One screw holds the whole rotor of a drone motor in place, and this part spreads its force onto the lower bearing. Heights are from the mounting face, upward into the motor.

The bearing's lower face is at 4. Its inner ring, 12 mm bore and 15.8 mm outside, turns; its outer ring and the 24 mm bore of the base round it stand still. The 12 mm shaft ends at 5.8, inside the inner ring. The screw is an M5 countersunk with a 10 mm head, put in from below and pulling 3 kN. The propeller adds 160 N the same way.

The part turns with the shaft at up to 5,550 rpm. A bracket may lie flat against the mounting face, so nothing may reach it. The part should also shield the bearing from splashes and grit. We build 6,000 motors a year.

Only the inner ring may be touched, so a raised land 15.5 mm across and 0.5 mm high bears on it. The rest of the disc stays 0.5 mm clear of the fixed outer ring. The disc is 23 mm across, which leaves about 0.5 mm all round in the 24 mm bore: it covers the bearing without rubbing.

An 11.9 mm pilot enters the inner ring by 1 mm and centres the disc. It stops 0.8 mm short of the shaft, so the screw clamps the ring and not the shaft's end.

The countersink is 11.4 mm wide and sinks the head below the disc's face. That face lies 1.2 mm inside the mounting plane, clear of a flat bracket.

Steel C45 suits the thin section round the cone: 3.2 kN shears about 97 mm² at the rim of the screw head, or 33 MPa. Pilot and land are turned together, then the back is faced and countersunk. Black zinc plating protects it.

The part in CadQuery (millimetres):

```python
"""Retaining disc. Covers the lower bearing and bears on its inner ring only.

z runs up into the motor from the disc's lower face, which lies 1.2 above the mounting face."""

import cadquery as cq

EDGE = 0.3
BEARING_BORE = 12
LOWER_BEARING_Z = 4
DISC_D, DISC_Z, DISC_SINK_D = 23, 1.2, 11.4
DISC_T, DISC_LAND_D, DISC_PILOT_D, DISC_PILOT_L, DISC_HOLE = 2.3, 15.5, BEARING_BORE - 0.1, 1, 5.5

land = LOWER_BEARING_Z - DISC_Z
disc = (
    cq.Workplane("XY")
    .circle(DISC_D / 2)
    .extrude(DISC_T)
    .faces(">Z")
    .workplane()
    .circle(DISC_LAND_D / 2)
    .extrude(land - DISC_T)
    .faces(">Z")
    .workplane()
    .circle(DISC_PILOT_D / 2)
    .extrude(DISC_PILOT_L)
    .faces("<Z or >Z")
    .edges()
    .chamfer(EDGE)
    .faces("<Z")
    .workplane()
    .cskHole(DISC_HOLE, DISC_SINK_D, 90)
)

result = disc
```
